Two aluminium arms reach forward from a lifter's carriage, 316 mm apart inside, and one tie between them must keep them parallel. Each arm is 15 mm thick, 85 mm high and 395 mm long, and is held over its rear 20 mm. The tie meets them 327 mm from their rear ends and 42 mm above their lower edges. A motor stands between the arms when the carriage is down; it ends 264 mm from their rear ends. Seat brackets begin at 353 mm. A pallet being stopped can push sideways with about 100 N, 373 mm from the rear ends. The tie is fitted from below, between arms that are already bolted on. The need is 120 a year.

Alone, an arm pushed sideways by 100 N at 353 mm from its root would bend by about 0.9 mm, so the tie should do more than hold the distance. It should also keep the arms square to itself.

A 20 mm steel bar does that. Its stiffness in bending, 210,000 x 7,850, matches the arm's 69,000 x 23,900 sideways, and its flat ends seat squarely on the arms. It also leaves 53 mm to the motor and 16 mm to the seat brackets.

I take bright C45 bar, saw it, face it to 316 mm and zinc plate it. Each end has an M5 thread 12 mm deep, so one screw through each arm holds it.

A round rod turns with the screw. A 4 mm hole across its middle takes a pin that holds it while both ends are tightened.

CAD program (OpenSCAD, mm):

```openscad
// Cross rod, drawn upright about its middle; on the lifter it lies level, from arm to arm.

$fn = 96;

THREAD = 5;
PITCH = 0.8;
CORE = 4.2;
LEAD_IN = 0.5;
CARRIAGE_W = 316;
ROD_D = 20;
ROD_DEEP = 12;
ROD_CROSS_HOLE = 4;
eps = 0.1;

// Depth of the core hole under a blind thread.
function drilled(thread) = thread + 3 * PITCH;

module hole(diameter, depth) {
    translate([0, 0, -depth])
        cylinder(d = diameter, h = depth + eps);
}

module blind_thread(depth) {
    hole(THREAD, depth);
    hole(CORE, drilled(depth));
}

module chamfered_rod() {
    hull() {
        cylinder(d = ROD_D, h = CARRIAGE_W - 2 * LEAD_IN, center = true);
        cylinder(d = ROD_D - 2 * LEAD_IN, h = CARRIAGE_W, center = true);
    }
}

difference() {
    chamfered_rod();

    for (end = [0, 1])
        mirror([0, 0, end])
            translate([0, 0, CARRIAGE_W / 2])
                blind_thread(ROD_DEEP);

    // a pin holds the rod here while its screws are tightened
    translate([0, ROD_D / 2, 0])
        rotate([-90, 0, 0])
            hole(ROD_CROSS_HOLE, ROD_D + eps);
}
```
